Inside the axle box of a small field robot, a differential turns in two ball bearings. This is the support for one bearing; the other end has the same. The yearly need is four.

Datum: the shaft's axis at the plane of the differential's shoulder, x pointing away from the differential.
- Bearing: 12 × 24 × 6 mm, inner ring 15.8 mm across. Its outer ring is pressed in from the differential's side.
- The differential must float by 0.25 mm at each end, so that the bearings are never pinched between the two supports.
- Floor sheet 33 mm below the axis, with M4 clearance holes at y ±10 and a 3 mm locating pin at y 0, all at x 4.
- Load: up to 175 N across the shaft, from the gear beside it.
- The support must return to the same place after a repair, or the gear mesh changes.
- Greased, closed surroundings.

The bearing seat decides how this is made: it has to be round, square to the face and at a true depth. I mill outline and bore in one set-up from 6061, then drill and tap the foot in a jig.

The seat is 23.99 mm, for a press fit, and 6.25 mm deep. The 6 mm bearing goes down to the shoulder and stands 0.25 mm back from the face, which is the float asked for. Behind it a 20 mm bore leaves a 2 mm ledge for the outer ring and clears the inner one.

The block is 8 mm thick and 32 mm wide, with a round top that leaves 4 mm of wall round the bearing. At the foot, 175 N × 33 mm on an 8 × 32 mm section, less its thread holes, gives about 5 MPa, so strength is no worry.

Two M4 threads from below hold it, and a 3 mm pin hole between them brings it back to its place.

The part in CadQuery (millimetres):

```python
"""Bearing block."""

import cadquery as cq

PITCH = {2: 0.4, 2.5: 0.45, 3: 0.5, 4: 0.7, 5: 0.8, 6: 1.0, 8: 1.25}  # ISO metric coarse
LEAD_IN, THREAD_L = 0.4, 11
SLAB = 8
B6901 = (12, 15.8, 24, 6)
SEAT_6901 = B6901[2] - 0.01
PIN_D = 3
FLOOR_Z = -33
DOWEL_DEPTH = 6
DIFF_FLOAT = 0.25  # at each shoulder, so that the dowelled blocks don't pinch the bearings
BLOCK_SEAT = B6901[3] + DIFF_FLOAT
BLOCK_R, BLOCK_SCREWS = 16, (-10, 10)
SCREW_D = 4

bearing_block = (
    cq.Workplane("YZ")
    .moveTo(-BLOCK_R, FLOOR_Z)
    .lineTo(BLOCK_R, FLOOR_Z)
    .lineTo(BLOCK_R, 0)
    .threePointArc((0, BLOCK_R), (-BLOCK_R, 0))
    .close()
    .extrude(SLAB)
)

# Fitting bore, with a lead-in.
bearing_block = (
    bearing_block.faces("<X")
    .workplane(origin=(0, 0, 0))
    .cboreHole(B6901[2] - 4, SEAT_6901, BLOCK_SEAT)
    .faces("<X")
    .edges("%CIRCLE")
    .edges(cq.selectors.RadiusNthSelector(0))
    .chamfer(LEAD_IN)
)

# Blind threads, with the tapping hole three pitches deeper.
bearing_block = (
    bearing_block.faces("<Z")
    .workplane(origin=(SLAB / 2, 0, FLOOR_Z))
    .pushPoints([(0, y) for y in BLOCK_SCREWS])
    .cboreHole(SCREW_D - PITCH[SCREW_D], SCREW_D, THREAD_L, depth=THREAD_L + 3 * PITCH[SCREW_D])
)

# Dowel hole
bearing_block = (
    bearing_block.faces("<Z")
    .workplane(origin=(SLAB / 2, 0, FLOOR_Z))
    .hole(PIN_D, DOWEL_DEPTH)
)

result = bearing_block
```
